A toothed belt raises and lowers the glass of a book scanner. At the bottom it turns round an idler pulley, and I need the shaft for it.

Measure from the middle of the belt:
- The bearing block is 74 mm wide and centred there. A flanged ball bearing sits in each end: 10 mm bore, 5 mm wide, its 1 mm flange lying on the block's end face.
- The pulley has a 10 mm bore and reaches from -10 to +18 mm. Two set screws lock it to the shaft.
- Either side is free up to 50 mm.

In an emergency stop each belt strand pulls with up to 300 N, so the shaft sees 600 N. It turns at up to 420 rpm in both directions. End float: 0.5 mm at most. It must go in from the side with the pulley already in the block. Dry indoor air, no maintenance. 60 a year.

The bearings and pulley set the diameter at 10 mm; what remains is strength and how the shaft stays put.

The bearings' middles are 71 mm apart. With 600 N between them the bending moment is 600 x 71 / 4 = 10,650 N mm, and the stress 10,650 / 98 = 109 MPa. That is about half the yield of 303 stainless, which turns well and needs no coating that would upset the bearing fit.

A shoulder would stop the shaft sliding through, so it is plain from end to end, with a groove for a retaining clip outside each bearing. The grooves are 8 mm in diameter and 1.1 mm wide, and begin 39.1 mm from the middle. The flanges end at 38.0 and a 1 mm ring between each bearing and its clip ends at 39.0, so a 1 mm clip has 0.2 mm of play at each end, 0.4 mm in all. Out there the grooves carry no bending.

The rings keep the clips off the bearings' seals: a clip for this groove is 16 mm across and turns with the shaft, while the bearing's inner ring is only about 13 mm across, so right against the bearing the clip would overhang the standing seal by 1.5 mm all round and could rub on it. Each ring is 10 x 12 x 1 mm, so it touches only the inner ring, and goes on before the clip.

Beyond the grooves 2.9 mm of shaft, chamfer included, backs each clip. Overall length is 86.2 mm, with 0.5 mm chamfers to start the bearings.

The part in OpenSCAD (millimetres):

```openscad
// Idler shaft.

$fn = 96;

BLOCK_W = 74;
CHAMFER = 0.5;  // ends of turned pieces
F6800 = [10, 19, 5];  // flanged bearing: bore, outside and width
F6800_FLANGE = [21, 1];  // its flange lies on the block
IDLER_RING = [10, 12, 1];  // bore, outside and thickness; it touches only the bearing's inner ring, and keeps the clip off the seal
IDLER_PLAY = 0.1;  // between each ring and its clip's groove; the block's ends are faced
IDLER_SPAN = BLOCK_W / 2 + F6800_FLANGE[1] + IDLER_RING[2] + IDLER_PLAY;

IDLER_D = F6800[0];
IDLER_END = IDLER_SPAN + 4;
IDLER_GROOVE = [8, 1.1];  // groove for DIN 6799 8

r = IDLER_D / 2;
g = IDLER_GROOVE[0] / 2;
a = IDLER_SPAN;
half = [
    [0, IDLER_END],
    [r - CHAMFER, IDLER_END],
    [r, IDLER_END - CHAMFER],
    [r, a + IDLER_GROOVE[1]],
    [g, a + IDLER_GROOVE[1]],
    [g, a],
    [r, a],
];

rotate_extrude()
    polygon(concat(half, [for (i = [len(half) - 1 : -1 : 0]) [half[i][0], -half[i][1]]]));
```
